The scale sleeve of a micrometer is turned by a pin spanner to trim zero, and must stay put in between. Springs between it and the fixed barrel inside provide the drag.

- Two springs per micrometer, set 90 degrees apart round the barrel: 8,000 a year.
- Each lies in a recess in the barrel, 18.4 mm along the axis and 6.4 mm wide, with 1.3 mm corners. The flat floor is 4.85 mm from the axis.
- The sleeve's bore is 13 mm. It slides over the springs from one end during assembly.
- Both springs together should hold the sleeve with 400 to 600 N mm, at a friction of about 0.15.
- The sleeve is turned a few times a year, lightly oiled.

The room is long, narrow and under 2 mm high, which suits a leaf of spring steel, stamped from strip and arched along its length. It is 18 x 6 mm, so the recess holds it with 0.4 mm of play, and its 1.3 mm corners match the recess.

It stands on its ends while the crown presses on the bore. Across its 6 mm width the edges touch first, 5.77 mm from the axis. With a thickness of 0.76 mm that leaves a fitted bow of 0.16 mm.

Formed to a free bow of 0.54 mm, it is flattened by 0.38 mm and presses with 48 × 200,000 × 0.219 × 0.38 / 18³ = about 137 N. Two of them, with the reaction on the far side of the barrel, hold 0.15 × 6.5 × (274 + 194) = about 460 N mm. The bending stress is near 1,070 MPa, which hardened spring strip carries.

The part in FreeCAD (millimetres):

```python
"""Sleeve spring, drawn as fitted, with a bow of 0.16. Form it to a free bow of 0.54, or it won't press.

x runs along the barrel; z = 0 is the recess's floor, 4.85 from the barrel's axis, and z points outward.
"""

import FreeCAD as App
import Part
from FreeCAD import Vector
import math

BARREL_D = 13
SEAT_FLOOR = 4.85
SEAT_R = 1.3
LEAF_L = 18
LEAF_W = 6
LEAF_T = 0.76
LEAF_BOW = math.sqrt(BARREL_D**2 - LEAF_W**2) / 2 - SEAT_FLOOR - LEAF_T
plan = Part.makeBox(LEAF_L, LEAF_W, 2 * LEAF_W, Vector(-LEAF_L / 2, -LEAF_W / 2, -LEAF_W))
corners = [e for e in plan.Edges if abs(e.tangentAt(e.FirstParameter).z) > 0.9]
plan = plan.makeFillet(SEAT_R, corners)

radius = LEAF_L**2 / 8 / LEAF_BOW + LEAF_BOW / 2
ring = Part.makeCylinder(radius + LEAF_T, 2 * LEAF_W).cut(Part.makeCylinder(radius, 2 * LEAF_W))
ring.Placement = App.Placement(
    Vector(0, LEAF_W, LEAF_BOW - radius), App.Rotation(Vector(1, 0, 0), 90)
)
spring = ring.common(plan)

result = spring
Part.show(result)
```
